Close the nose of a low radio-controlled orchard machine, let the engine's warm air out through at least 300 cm² of openings, and keep fingers away from what turns behind, the nearest of it a belt over 200 mm from the panel. Heights are from the floor, widths from the middle. The hood ends in an arch 580 mm wide and 750 high with 55 mm top corners; a 6 mm hoop behind it has M6 threads at height 735 (0 and ±212) and at 640 (±265, 106 and -42), and is open from 657 to 722. A strip at 325 has three more, at 0 and ±200, and a beam below ends at 252. It is taken off for service by hand, gets wet and dusty, and 300 are needed each year.

Everything behind lies in one plane, so the panel can stay flat: 2 mm DC01, laser cut, with no bend and no die. Its outline follows the hood, 580 mm wide with 55 mm corners, and stops at 255 mm, 3 mm above the beam.

Air leaves through 48 upright slots in three rows of 16. Each is 8 mm wide, which admits a finger up to its knuckle; ISO 13857 then asks for 20 mm to whatever moves, and the belt is over 200 mm away. Together they open about 343 cm². The top row lies inside the hoop's opening and the other two between the hoop and the lower strip, so no slot is blocked. Bars 20 mm wide remain between the slots and keep the sheet stiff.

Ten 6.6 mm holes match the threads; the lower three stop the long free sheet from drumming. Hands meet this edge at every service, so the cut edges of outline and slots are broken by 0.3 mm with a brush before painting.

CAD program (CadQuery, mm):

```python
"""Front panel. Closes the nose down to the front beam; its vents keep fingers from what turns behind.
Drawn lying: x from the middle to the machine's right, y up from the floor, z inward from the outer face"""

import cadquery as cq

CLEAR = {3: 3.2, 4: 4.5, 5: 5.5, 6: 6.6, 8: 9, 10: 11, 12: 13.5, 16: 17.5}
RAIL = (60, 60, 4, 8)
RAIL_Z = 222
RAIL_TOP = RAIL_Z + RAIL[1] / 2
EDGE_BREAK = 0.3  # brushed onto the cut edges of the sheets, plates and tubes that a hand meets
HOOD_HALF = 290
HOOD_TOP = 750
HOOD_R = 55
PANEL_T = 2
PANEL_SCREWS = [(-212, 735), (0, 735), (212, 735), (265, 640), (106, 640), (-42, 640), (-265, 640)]
NOSE_STRIP_Z = 325
NOSE_SCREW_X = (-200, 0, 200)
NOSE_SCREWS = [(x, NOSE_STRIP_Z) for x in NOSE_SCREW_X]

foot = RAIL_TOP + 3

panel = (
    cq.Workplane("XY")
    .moveTo(0, (foot + HOOD_TOP) / 2)
    .rect(2 * HOOD_HALF, HOOD_TOP - foot)
    .extrude(PANEL_T)
    .edges("|Z and >Y")
    .fillet(HOOD_R)
)

for low, high in ((665, 714), (500, 600), (370, 470)):
    vents = (
        cq.Workplane("XY")
        .pushPoints([(x, (low + high) / 2) for x in range(-210, 211, 28)])
        .slot2D(high - low + 8, 8, 90)
        .extrude(PANEL_T)
    )
    panel = panel.cut(vents)

# Chamfers the cut edges on both faces of the sheet, but for round holes, which are covered
panel = panel.faces("|Z").edges().chamfer(EDGE_BREAK)

result = (
    panel.faces(">Z")
    .workplane(origin=(0, 0, 0))
    .pushPoints(PANEL_SCREWS + NOSE_SCREWS)
    .hole(CLEAR[6])
)
```
